When a tamping rammer's foot rebounds, a cushion on the piston rod has to end the travel before the leg springs close solid. The rod is 20 mm thick; at rest a 40 mm shoulder on it faces a 40 mm steel land with a 23.5 mm hole, 127 mm away, and the cushion fills part of that gap inside a spring of 41 mm bore, touching only after 44 mm of travel, while the springs go solid at 67 mm. The rebound pulls with up to 6.5 kN, of which the springs hold 2.7 kN at first touch and 61 N more per millimetre, in hot oil, and 3,000 cushions are needed a year.

The length follows from the gap: 127 - 44 = 83 mm. The rest is stiffness and room to bulge.

I take polyurethane of 95 Shore A, with a modulus near 40 MPa at room temperature. A tube 34 mm outside and 19.4 mm inside has 612 mm² of section, so it gives about 40 x 612 / 83 = 295 N/mm. The remaining 3.8 kN then squeezes it by 3,800 / (295 + 61) = 11 mm, and travel ends near 55 mm, short of 67. Hot oil softens it: at half the modulus it gives 148 N/mm, the squeeze is 3,800 / (148 + 61) = 18 mm, and travel ends near 62 mm, still short of 67.

Even squeezed by the full 23 mm it would swell only to about 38.5 mm, inside the spring's 41 mm.

The bore is 0.6 mm under the rod's nominal size, so the stop grips the rod and stays against its shoulder. Both ends are plain, so it is simply sawn from tube and needs no mould.

The model, in CadQuery:

```python
"""Upper stop."""

import cadquery as cq

ROD_D = 20
SPRING_L = 143
SEAT_STEP = 4
REBOUND = 44  # until the stop (95 Shore A) touches
STOP_D = 34
BOSS_H = 2 * SEAT_STEP
UPPER_STOP_L = SPRING_L - 2 * BOSS_H - REBOUND
inside = ROD_D - 0.6
outside = STOP_D
length = UPPER_STOP_L

tube = cq.Workplane("XY").circle(outside / 2).circle(inside / 2).extrude(length)

result = tube
```
